Every tool on this robot bolts to one plate on its last reducer.

Reducer side, angles about the axis:
- output face 80 mm across, with a 40 mm pilot standing 3 mm out
- four M8 threads on a 67 mm circle, at 30°, 150°, 210° and 330°
- a 6 mm locating pin on the same circle, at 90°
- round the output a fixed case, 112 mm across, whose face lies 2 mm behind the output face. It has a notch at 90°, 6 mm wide and 3 deep. With the joint at zero, a setting key must span this notch and one like it in the plate.

Tool side: ISO 9409-1-80-6-M8, which means a 50 mm centring bore, six M8 threads on an 80 mm circle and an 8 mm pin, here at 270°. No screw head may stand above the face, which lies at most 20 mm ahead of the reducer.

Loads: 50 kg with its centre 150 mm ahead. Drive peaks reach 400 N m about the axis and 600 N m across it. Tools are changed often, among chips and oil mist. We build 1,000 robots a year.

Both faces are given, so the work is to pass the load between two bolt patterns in little depth. The plate is a turned disc, 100 mm across and 15 thick.

The reducer's four screws fall between the tool's six threads. Their heads sink 8.5 mm into 14 mm counterbores, which leaves 6.5 mm under them. At about 28 kN of preload each, friction holds 4 × 28 kN × 0.12 × 33.5 mm = 450 N m, above the 400 peak, so the pin only sets the angle. The 600 N m across the axis can come from any side, as the plate turns. The screws stand 16.75 and 29 mm from the pattern's two centre lines, so it adds 9 kN to a screw about the one, 5.2 kN about the other, and at worst, between them, √(9² + 5.2²) = 10.3 kN. That is well below the preload.

The tool's threads run through the full 15 mm. In 42CrMo4 they stand frequent changes better than threads in aluminium would. The centring bore is 6 mm deep, the rear pilot 4, with a 30 mm hole between. Both pin holes are reamed through, so a stuck pin can be driven out. The notch for the setting key lies in the rear face at 90° and runs out through the rim. Blackening keeps the fits and slows rust.

The model, in build123d:

```python
"""Tool flange."""

import math
from collections import namedtuple
from build123d import *

DOWN = (0, 0, -1)
LEAD_IN = 0.5
ZERO_MARK = (6, 3)  # width and depth of the notches that a setting key spans when a joint stands at zero
PITCH = {3: 0.5, 4: 0.7, 5: 0.8, 6: 1, 8: 1.25, 10: 1.5, 12: 1.75, 16: 2}  # ISO 261 coarse
CLEARANCE = {3: 3.4, 4: 4.5, 5: 5.5, 6: 6.6, 8: 9, 10: 11, 12: 13.5}  # ISO 273 medium
Dowel = namedtuple("Dowel", "d length play", defaults=(0,))  # in reamed holes, half of it in each piece; round ones are ISO 2338 m6
MEDIUM_DOWEL = Dowel(8, 20, 0.06)
SMALL_DOWEL = Dowel(6, 20, 0.05)
TOOL_FLANGE, TOOL_FLANGE_THICK, TOOL_CIRCLE, TOOL_PILOT = 100, 15, 80, 50  # ISO 9409-1-80-6-M8


def facing(point, way):
    """The plane through a point that looks along an axis. Its own x is the part's x, or y if it looks along x."""
    return Plane(point, x_dir=(0, 1, 0) if way[0] else (1, 0, 0), z_dir=way)


def polar(radius, degrees):
    return radius * math.cos(math.radians(degrees)), radius * math.sin(math.radians(degrees))


def circle_of(diameter, count, start=0.0):
    return [polar(diameter / 2, start + 360 * k / count) for k in range(count)]


def corners_of(width, height, radius=None, at=(0, 0)):
    return [(at[0] + a * width / 2, at[1] + b * height / 2, *([] if radius is None else [radius])) for a, b in ((1, 1), (-1, 1), (-1, -1), (1, -1))]


def blended(corners):
    """For each corner (x, y, radius) of a closed outline: where its arc starts and ends, its centre and its turn."""
    arcs = []
    for before, corner, after in zip([corners[-1], *corners], corners, [*corners[1:], corners[0]]):
        p, radius = Vector(corner[:2]), corner[2] if len(corner) > 2 else 0
        a, b = (Vector(before[:2]) - p).normalized(), (Vector(after[:2]) - p).normalized()
        half = math.radians(a.get_angle(b)) / 2
        arcs.append((p + a * (radius / math.tan(half)), p + b * (radius / math.tan(half)),
                     p + (a + b).normalized() * (radius / math.sin(half)) if radius else p, 1 if a.cross(b).Z < 0 else -1))
    return arcs


def outline(plane, corners):
    """A face with rounded corners."""
    arcs, edges = blended(corners), []
    for (start, end, centre, _), following in zip(arcs, [*arcs[1:], arcs[0]]):
        if (start - end).length > 1e-6:
            middle = centre + ((start + end) / 2 - centre).normalized() * (start - centre).length
            edges.append(Edge.make_three_point_arc(start, middle, end))
        if (following[0] - end).length > 1e-6:
            edges.append(Edge.make_line(end, following[0]))
    face = Face(Wire(edges))
    return plane * (face if face.normal_at().Z > 0 else -face)


def turn(plane, profile, mode=Mode.ADD):
    """Revolves a profile of (radius, height, blend) about the plane's normal."""
    half = Plane(plane.origin, x_dir=plane.x_dir, z_dir=-plane.y_dir)
    return revolve(outline(half, profile), Axis(plane.origin, plane.z_dir), mode=mode)


def prism(plane, corners, start, end, mode=Mode.ADD):
    return extrude(outline(plane.offset(start), corners), end - start, dir=plane.z_dir, mode=mode)


class Holes(namedtuple("Holes", "name plane spots d depth thread pitch sink above reamed", defaults=(0, 0, None, 0, False))):
    """Drilled holes. thread: tapped depth; sink: (diameter, metal above the plane) of a spot face; above: metal over the plane."""

    @property
    def drill(self):
        return round((self.d - self.pitch) * 10) / 10 if self.thread else self.d

    def places(self, lift=0):
        return [self.plane.location * Pos(x, y, lift) for x, y in self.spots]

    def cut(self):
        r, core = self.d / 2, self.drill / 2
        steps = [(core, -self.thread), (r, -self.thread)] if 0 < self.thread < self.depth else []
        mouth = [(r, 0), (self.sink[0] / 2, 0), (self.sink[0] / 2, self.sink[1]), (0, self.sink[1])] if self.sink else [(r, self.above), (0, self.above)]
        shape = [(0, -self.depth), (core if steps else r, -self.depth), *steps, *mouth]
        hole = Solid.revolve(outline(Plane.XZ, shape), 360, Axis.Z)
        add([place * hole for place in self.places()], mode=Mode.SUBTRACT)

    def threads(self):
        return [{"male": False, "d": self.d, "pitch": self.pitch, "from": list(a.position), "to": list(b.position)}
                for a, b in zip(self.places(), self.places(-self.thread))] if self.thread else []


def tapped(name, plane, spots, size, thread, through=False, pitch=None, **more):
    pitch = pitch or PITCH[size]
    return Holes(name, plane, spots, size, thread if through else thread + 3 * pitch, thread, pitch, **more)


def cleared(name, plane, spots, size, depth, **more):
    return Holes(name, plane, spots, CLEARANCE[size], depth, **more)


def dowelled(name, plane, spots, dowel, depth=0):
    return Holes(name, plane, spots, dowel.d, depth or dowel.length / 2 + 2, reamed=True)


def machine(features):
    for feature in features:
        feature.cut()


class Round(namedtuple("Round", "outside inside sharp bevel", defaults=((), (), LEAD_IN))):
    """A turned piece along z from 0: its steps as (diameter, where the step ends), outside and inside, the heights of shoulders without a chamfer, and the chamfer on its top rim."""

    @property
    def length(self):
        return self.outside[-1][1]

    def line(self, inside=False):
        """The (radius, z) points of one side, with lead-in chamfers on its outer corners."""
        steps, way, points = self.inside if inside else self.outside, -1 if inside else 1, []
        starts = [0, *(end for _, end in steps)]
        for k, (d, end) in enumerate(steps):
            for z, other, along in ((starts[k], k - 1, 1), (end, k + 1, -1)):
                drop = way * (d - steps[other][0]) / 2 if 0 <= other < len(steps) else 9
                edge = self.bevel if z == self.length and not inside else LEAD_IN
                broken = [(d / 2 - way * edge, z), (d / 2, z + along * edge)][::along]
                points += broken if d and z not in self.sharp and drop > 1.5 * LEAD_IN and end - starts[k] > 2 * LEAD_IN else [(d / 2, z)]
        return points or [(0, 0), (0, self.length)]

    def profile(self):
        return self.line() + self.line(True)[::-1]


class Keyway(namedtuple("Keyway", "name plane width length stock")):
    """A round-ended slot above its floor."""

    def cut(self):
        prism(self.plane, corners_of(self.length, self.width, self.width / 2), 0, self.stock, Mode.SUBTRACT)


def zero_mark(plane, inner, outer, degrees=180):
    """A notch in a face, between two radii."""
    width, depth = ZERO_MARK
    return Keyway("zero mark", Plane(plane.location * Rot(0, 0, degrees) * Pos((inner + outer) / 2, 0, -depth)), width, outer - inner, depth)


FLANGE_PILOT, FLANGE_CIRCLE = 40, 67
FLANGE = Round([(TOOL_FLANGE, TOOL_FLANGE_THICK)], [(FLANGE_PILOT, 4), (30, TOOL_FLANGE_THICK - 6), (TOOL_PILOT, TOOL_FLANGE_THICK)])
FLANGE_FACE, BETWEEN = Plane.XY.offset(TOOL_FLANGE_THICK), (30, 150, 210, 330)
TOOL_SPOTS, TOOL_DOWEL = circle_of(TOOL_CIRCLE, 6), [(0, -TOOL_CIRCLE / 2)]
FLANGE_BOLTS = cleared("carrier screws", FLANGE_FACE.offset(-8.5), [polar(FLANGE_CIRCLE / 2, angle) for angle in BETWEEN], 8, TOOL_FLANGE_THICK - 8.5, sink=(14, 8.5))
CARRIER_DOWEL = [(0, FLANGE_CIRCLE / 2)]
FLANGE_CUTS = [FLANGE_BOLTS, tapped("tool screws", FLANGE_FACE, TOOL_SPOTS, 8, TOOL_FLANGE_THICK, True), dowelled("tool dowel", FLANGE_FACE, TOOL_DOWEL, MEDIUM_DOWEL, TOOL_FLANGE_THICK),
               dowelled("carrier dowel", FLANGE_FACE, CARRIER_DOWEL, SMALL_DOWEL, TOOL_FLANGE_THICK), zero_mark(facing((0, 0, 0), DOWN), 42, 56, -90)]
blank = FLANGE
features = FLANGE_CUTS

with BuildPart() as piece:
    turn(Plane.XY, blank.profile())
    machine(features)

result = piece.part
```
